- One of the live wires that kill flies in an insect killer's grid; 20 per unit, 2,000,000 a year.
- Datum: midway between its own two rods, on the plane of their axes.
- Own rods: 3 mm steel, horizontal, 63.5 above and below. The tooth joins both on their front faces and carries their voltage.
- Working plane: 20.55 in front of the datum plane. There it stands midway between straight 1.5 mm wires of opposite polarity, 12.4 apart. The air gap on each side should be 4 to 5.5 mm.
- Opposite rods: also 3 mm, at the same heights, 22.5 in front of its own. Keep at least 6 mm of air to them.
- Behind the working plane lie two 26 mm glass tubes, axes 10 behind the datum plane, 34 below and 26.5 above it.
- Voltage 2,000 V; no load but insects and cleaning. Dry room.

The tooth starts on its own rods, yet has to work among wires 18.6 mm further forward. One bent wire does both, with no added joint.

I take 1.5 mm drawn steel wire, which welds readily to the rods and leaves 6.2 - 1.5 = 4.7 mm of air on each side. It is made on a wire former with four bends in one plane, and zinc plated after welding.

Each end lies along the rods' faces and runs 3.5 mm past the rod's axis, so the weld sits on straight wire. The crank begins 3.5 mm inside the rod's axis and reaches the working plane 11 mm inside it. That slope passes the opposite rod with 8.7 mm of air, and leaves about 100 mm of straight wire to work with.

The bends have a centreline radius of 2.5 mm, so the inside radius, 1.75 mm, stays above the wire's diameter. Top and bottom are alike, so it can't be loaded upside down.

The part in CadQuery (millimetres):

```python
"""Cranked tooth.

The origin is in the working plane, 20.55 in front of the datum and at its height; +y points to the rear, z up.
ROD_Y and TOOTH_Y count from the middle of the product's depth, 2 in front of the datum.
"""

import cadquery as cq

SET_DOWN = 0.3  # crossing wires sink into each other as they are welded
ROD_D = 3
ROD_Y = (-20.5, 2)
ROD_SPAN = 127
TOOTH_D = 1.5
TOOTH_TIP = 3.5
CRANK = (3.5, 11)
CRANK_R = 2.5
TOOTH_Y = ROD_Y[0] + (ROD_D + TOOTH_D) / 2 - SET_DOWN
TOOTH_LENGTH = ROD_SPAN + 2 * TOOTH_TIP
CRANK_Y = ROD_Y[1] + ROD_Y[0] - 2 * TOOTH_Y
CRANK_TOP = [(0, CRANK_Y, TOOTH_LENGTH / 2), (0, CRANK_Y, ROD_SPAN / 2 - CRANK[0]), (0, 0, ROD_SPAN / 2 - CRANK[1])]
CRANKED_PATH = CRANK_TOP + [(x, y, -z) for x, y, z in reversed(CRANK_TOP)]

path = cq.Wire.makePolygon(CRANKED_PATH).fillet(CRANK_R)

result = cq.Workplane("XY", origin=CRANKED_PATH[0]).circle(TOOTH_D / 2).sweep(path)
```
